Two micro servos lie bottom to bottom in the wet stern of a swimming robot, and a part between them has to hold their rear lugs. Datum: the middle plane and the servos' common shaft axis, y forward, z up. The case bottoms are at x ±2.5; the cases reach from y -7.6 to 23.4 and z -7.6 to 7.6, with their rear ends rounded to R7. The rear lug holes, for 2.2 mm tapping screws, are at y -10.6, z 0, and the lugs' inner faces at x ±25.5. The servos stand on a metal floor at z -7.6, which has an M2.5 thread at (0, 7), is 4 mm thick and ends at y 3. A metal bar crosses ahead on top of the cases, its rear face at y 11. Each servo stalls at 0.35 N m, and its lug holes are 37 mm apart. Its horn points aft and drives a flap in a slot, 13 mm from the shaft; the flap has its own hinge on the same axis, and its nose swings 17 mm from it, behind the part. Ten a year.

At stall the horn's tip pushes the flap with 350 / 13 = 27 N, and the servo is pushed back as hard there, 39.4 mm behind its front lug hole. Held by its lugs alone, it would load the rear one with 27 × 39.4 / 37 = 29 N, up or down. The part therefore needs a foot on the floor and two arms out to the lugs.

The waist fills the gap between the cases, 4.7 mm thick with 0.15 mm free on each side. One M2.5 x 20 screw goes down through it into the floor; its 2.9 mm hole leaves 0.9 mm of wall on each side, which is thin but mostly in compression. Above the cases the part widens to 10 mm and lies over them with 0.3 mm of play.

Behind the cases a round cross head, 5.4 mm thick and 51 mm long, ends against both lugs, with 1.7 mm pilots 9 mm deep. It stands 20.5 mm out from the body, so under that load it would bend at 29 × 20.5 / 15.5 = 38 MPa, and printed PA12 breaks at about 48 MPa. Its ends would also give 1.2 mm; the floor and the bar, between which the case lies, take most of the load before it bends that far.

I print it in PA12 powder, which forms the pockets round the cases and the cross head together and holds tapping screws well.

The model, in CadQuery:

```python
"""Centre support. Its waist stands between the flap servos, its top lies over them, and its cross head takes their rear lugs.
The brief's datum, the servos' shaft axis, lies at y 80, z 16 here."""

import cadquery as cq

SIDES = (-1, 1)  # left, right
AXIS_Z = 16  # height of the servos' shaft axis
FLAP_Y = 80
PLAY = 0.3
TRANSOM_Y = 97
CLEAR_D = 2.9
COUNTERBORE_D = 5.2
MICRO = (31, 15.2, 29.5)
MICRO_LUG = (42.5, 9, 2, 23)
MICRO_HOLES = 37
MICRO_NOSE_R = 7
SUPPORT_W, SUPPORT_TOP = 10, 29.5
MICRO_X, SUPPORT_SCREW_Y, SUPPORT_SEAT_Z, CROSS_HEAD_D, CROSS_PILOT_D = 2.5, 87, 24.6, 5.4, 1.7
MICRO_Y = FLAP_Y - MICRO[1] / 2 + MICRO[0] / 2
MICRO_LUG_X = MICRO_X + MICRO_LUG[3]
REAR_LUG_Y = MICRO_Y - MICRO_HOLES / 2
SEAT_Z, BAR_Z = AXIS_Z - MICRO[1] / 2, AXIS_Z + MICRO[1] / 2
BAR_SIZE = 6

crest, front, shelf = FLAP_Y - 2, TRANSOM_Y - BAR_SIZE - PLAY, SUPPORT_SEAT_Z + 2.5
support = (
    cq.Workplane("YZ")
    .polyline([(front, SEAT_Z), (front, shelf), (crest + 5, shelf), (crest + 4, SUPPORT_TOP), (crest - 3, SUPPORT_TOP),
               (REAR_LUG_Y - 2, AXIS_Z), (crest - 3, SEAT_Z)])
    .close()
    .extrude(SUPPORT_W / 2, both=True)
    .faces(">Z").edges("|X").fillet(2.5)
)

# room for a servo, open to the front and below
servo = (
    cq.Workplane("XY", origin=(MICRO_X - PLAY / 2, MICRO_Y - MICRO[0] / 2 - PLAY, 0))
    .box(SUPPORT_W, MICRO[0], BAR_Z + PLAY, centered=False)
    .faces("<Y").edges(">Z").fillet(MICRO_NOSE_R)
)
support = support.cut(servo).cut(servo.mirror("YZ"))

cross_head = (
    cq.Workplane("YZ", origin=(0, REAR_LUG_Y, AXIS_Z))
    .circle(CROSS_HEAD_D / 2)
    .extrude(MICRO_LUG_X, both=True)
)
support = support.union(cross_head)
for side in SIDES:
    pilot = (
        cq.Workplane("YZ", origin=(side * MICRO_LUG_X, REAR_LUG_Y, AXIS_Z))
        .circle(CROSS_PILOT_D / 2)
        .extrude(-side * 9)
    )
    support = support.cut(pilot)

result = (
    support.copyWorkplane(cq.Workplane("XY", origin=(0, 0, shelf)))
    .pushPoints([(0, SUPPORT_SCREW_Y)])
    .cboreHole(CLEAR_D, COUNTERBORE_D, shelf - SUPPORT_SEAT_Z)
)
```
